This piece joins a humanoid robot's arm to its shoulder and holds the drive that lifts the arm sideways; two are needed a year. Measured from the lifting axis, it bolts to a wheel face 49 mm away (pilot 50 mm, 1.8 high; four M5 threads at ±8 along the axis and ±31 across; a 4 mm dowel at 18 and 27) and seats a 42 mm gearmotor at 47 mm (pilot 25, four M4 on a 35 mm circle, a 14 × 6 bush round its shaft), whose bevel pinion ends at 38 mm and drives a 61 mm wheel on a shaft in two 6003 bearings with snap rings, inner faces 22 mm either side of the middle. It also carries an encoder head by one M3 screw 23.8 mm from the axis and a hood by two M3 screws, 28 mm apart and 44 mm from the axis, on either flank, and it bears 41.8 N m about the lifting axis and 62.7 N m about the wheel's.

The two bearings and the motor must stay true to each other for the bevel teeth to mesh, so I mill one block of 6061 and bore both 34.98 mm seats in line from one side. The ears are 7 mm thick, and the snap rings stop against their outer faces.

The web is 10 mm thick and starts 39 mm from the axis, 1 mm behind the pinion. Its far side has the 50 mm pilot bore, 2 mm deep, and the motor's face sits on the floor of that bore, so the motor can run on through the hollow wheel. Wheel and motor screws are countersunk from the ear side.

The M5 screws must stand outside the pilot, which makes the web 76 mm deep. At about 6 kN each and a friction of 0.15 they hold 4 × 0.9 kN × 32 mm = 115 N m, against 62.7. Both flanks are tapped for the hood, so one piece serves left and right.

The model, in build123d:

```python
"""Shoulder clevis."""

import math
from build123d import *

PITCH = {2: 0.4, 2.5: 0.45, 3: 0.5, 4: 0.7, 5: 0.8, 6: 1}
CLEARANCE = {2: 2.4, 2.5: 2.9, 3: 3.4, 4: 4.5, 5: 5.5, 6: 6.6}
SUNK_HEAD = 2.24  # ISO 10642, times d
LEAD_IN = 0.5
FIT = 0.01
X, Y, Z = Vector(1, 0, 0), Vector(0, 1, 0), Vector(0, 0, 1)
SIDES = (1, -1)


def at(x, y, z, out=Z, across=None):
    """A place whose z axis points along out."""
    out = Vector(out)
    return Plane((x, y, z), x_dir=across or (Y if abs(out.X) > 0.9 else X), z_dir=out).location


def ring_of(count, circle, z, out=Z, start=45):
    return [Rot(0, 0, start + k * 360 / count) * at(circle / 2, 0, z, out) for k in range(count)]


def rounded(points, radii):
    """A closed wire through the points, with a radius at each."""
    ends, arcs = [], []
    for k, (here, radius) in enumerate(zip(points, radii)):
        back, on = (points[k - 1] - here).normalized(), (points[(k + 1) % len(points)] - here).normalized()
        half = math.radians(back.get_angle(on)) / 2
        ends.append((here + back * radius / math.tan(half), here + on * radius / math.tan(half)))
        arcs.append(radius and Edge.make_three_point_arc(ends[k][0], here + (back + on).normalized() * radius * (1 / math.sin(half) - 1), ends[k][1]))
    edges = []
    for k, arc in enumerate(arcs):
        start, end = ends[k][1], ends[(k + 1) % len(ends)][0]
        edges += ([arc] if arc else []) + ([Edge.make_line(start, end)] if (end - start).length > 1e-6 else [])
    return Wire(edges)


def outline(corners):
    """A closed wire through corners (x, y) or (x, y, radius)."""
    return rounded([Vector(c[0], c[1]) for c in corners], [c[2] if len(c) > 2 else 0 for c in corners])


def prism(corners, start, end, plane=Plane.XY):
    """The outline on that plane, extruded from start to end along the plane's normal."""
    return extrude(plane.offset(start) * Face(outline(corners)), end - start, dir=plane.z_dir, mode=Mode.PRIVATE)


def lathe(profile):
    """A profile of (radius, z) revolved about z."""
    return revolve(Plane.XZ * Face(outline(profile)), Axis.Z, mode=Mode.PRIVATE)


def brick(x0, x1, y0, y1, z0, z1):
    return Solid.make_box(abs(x1 - x0), abs(y1 - y0), abs(z1 - z0), Plane((min(x0, x1), min(y0, y1), min(z0, z1))))


def rod(d, z0, z1):
    return Solid.make_cylinder(d / 2, abs(z1 - z0), Plane((0, 0, min(z0, z1))))


def cut(shape, places=(Pos(),)):
    """Takes the shape from the part that is being built, at each place."""
    with Locations(*places):
        add(shape, mode=Mode.SUBTRACT)


def tapped(d, depth):
    """A blind thread below z = 0, with its tap drill running on."""
    core, floor = (d - PITCH[d]) / 2, depth + 3 * PITCH[d]
    return lathe([(0, 0), (d / 2, 0), (d / 2, -depth), (core, -depth), (core, -floor), (0, -floor - 0.6 * core)])


def drilled(d, depth):
    return rod(d, -depth, 0)


def countersunk(d, depth):
    r, head = CLEARANCE[d] / 2, SUNK_HEAD * d / 2
    return lathe([(0, 0), (head, 0), (r, r - head), (r, -depth), (0, -depth)])


def seat(d, depth, edge=LEAD_IN):
    """A bore below z = 0 with its lead-in."""
    return lathe([(0, 0), (d / 2 + edge, 0), (d / 2, -edge), (d / 2, -depth), (0, -depth)])


HOOD_SCREWS = [at(-44, y, 38) for y in (-14, 14)]
BEARINGS = {"6800": (10, 19, 5), "6804": (20, 32, 7), "6810": (50, 65, 7), "71907": (35, 55, 10), "6003": (17, 35, 10), "6004": (20, 42, 12)}
SNAP_RING = 2
NEEDLE, NEEDLE_WEB = (12, 16, 10), 12  # HK1210, and the thickness of the web that takes it
NEEDLE_SEAT = NEEDLE[1] - 4 * FIT  # about R6, as a drawn cup wants in aluminium
BUSH = (12, 14, 6)  # wrapped to ISO 3547 and lined with PTFE; it comes over size for an H7 seat
BIG_FACE = dict(pilot=25, circle=35, screw=4, shaft=12, out=32, key=(4, 7.5, 7.8))
MOTORS = {
    "150 W": dict(BIG_FACE, stages=[(52, 66), (40, 71), (32, 9)], steadied=("Needle bearing", NEEDLE_SEAT), web=NEEDLE_WEB),
    "70 W": dict(BIG_FACE, stages=[(42, 60), (36, 63), (32, 9)], steadied=("Steady bush", BUSH[1])),
    "30 W": dict(BIG_FACE, elbow=(42, 56), stages=[(40, 61), (32, 42), (26, 9)]),
    "40 W": dict(pilot=16, circle=26, screw=3, shaft=8, out=24, key=(2, 4.8, 5), stages=[(32, 43), (30, 60), (26, 9)]),
    "20 W": dict(pilot=16, circle=26, screw=3, shaft=6, out=23, key=None, stages=[(32, 38), (25, 43), (22, 9)]),
    "6 W": dict(pilot=16, circle=26, screw=3, shaft=6, out=23, key=None, stages=[(32, 29), (22, 24), (22, 9)]),
}
PILOT_DEEP = 2.3


def motor_screws(size, z=0):
    return ring_of(4, MOTORS[size]["circle"], z)


def motor_seat(size, thick):
    """What a gearmotor takes from a plate whose motor side is z = 0."""
    m = MOTORS[size]
    bores = [seat(m["pilot"], PILOT_DEEP), Pos(0, 0, -PILOT_DEEP) * seat(m["steadied"][1], thick - PILOT_DEEP)] if m.get("steadied") else [seat(m["pilot"], thick)]
    return [*(Rot(180, 0, 0) * bore for bore in bores), *(p * countersunk(m["screw"], thick) for p in motor_screws(size, thick))]


READER_HOLE = 6
READER_GAP = 0.8
BEVELS = {
    "leg": dict(module=2, teeth=(18, 45), shift=0.3, face=14, bearing="6004", inner=24, ear=27, web=56, thick=NEEDLE_WEB, key=(6, 22, 3.5, 12.8), hub=34, collar=26, ring=40, square=16, end=6, cap=28),
    "arm": dict(module=1.5, teeth=(20, 40), shift=0.25, face=10, bearing="6003", inner=22, ear=23, web=39, thick=8, key=(5, 18, 3, 10.8), hub=28, collar=22, ring=33, square=13, end=5, cap=24),
}
SHOULDER_WEB = 38


def ear_faces(size):
    b = BEVELS[size]
    return b["inner"] + 1, b["inner"] + BEARINGS[b["bearing"]][2] - SNAP_RING


def reader_height(size):
    return BEVELS[size]["ring"] / 2 + READER_GAP + 0.5 + READER_HOLE


def clevis(size, motor, half, deep, thick=None):
    """A web of that half width and half depth, and two ears that are bored in line."""
    b = BEVELS[size]
    inside, outside = ear_faces(size)
    bore, web, ear = BEARINGS[b["bearing"]][1] - 2 * FIT, b["web"], b["ear"]
    with BuildPart() as block:
        add(brick(-half, half, -deep, deep, web, web + (thick or b["thick"])))
        for s in SIDES:
            add(prism([(-ear, web), (-ear, -ear, ear), (ear, -ear, ear), (ear, web)], s * inside, s * outside, Plane.YZ))
        cut(seat(bore, outside), [at(s * outside, 0, 0, s * X) for s in SIDES])
        cut(countersunk(3, outside - inside), [at(-outside, 0, reader_height(size), -X)])
        cut(motor_seat(motor, b["thick"]), [at(0, 0, web + b["thick"], -Z)])
    return block.part


SHOULDER_BOLTS = [(x, s * 31) for s in SIDES for x in (-8, 8)]
SHOULDER_PILOT = 50
ROOT_DOWEL = {"leg": (28, 0), "shoulder": (18, 27), "arm": (17, 0)}
DOWEL = (4, 10)

b = BEVELS["arm"]
with BuildPart() as block:
    add(clevis("arm", "70 W", ear_faces("arm")[1], SHOULDER_WEB, b["thick"] + 2))
    cut(seat(SHOULDER_PILOT, 2), [at(0, 0, b["web"] + b["thick"] + 2)])
    cut(countersunk(5, b["thick"] + 2), [at(x, y, b["web"], -Z) for x, y in SHOULDER_BOLTS])
    cut(drilled(DOWEL[0] + 0.1, b["thick"] + 2), [at(ROOT_DOWEL["shoulder"][0], -ROOT_DOWEL["shoulder"][1], b["web"], -Z)])
    cut(tapped(3, 5), [at(p.position.Y, s * p.position.Z, -p.position.X, s * Y) for p in HOOD_SCREWS for s in SIDES])

result = block.part
```
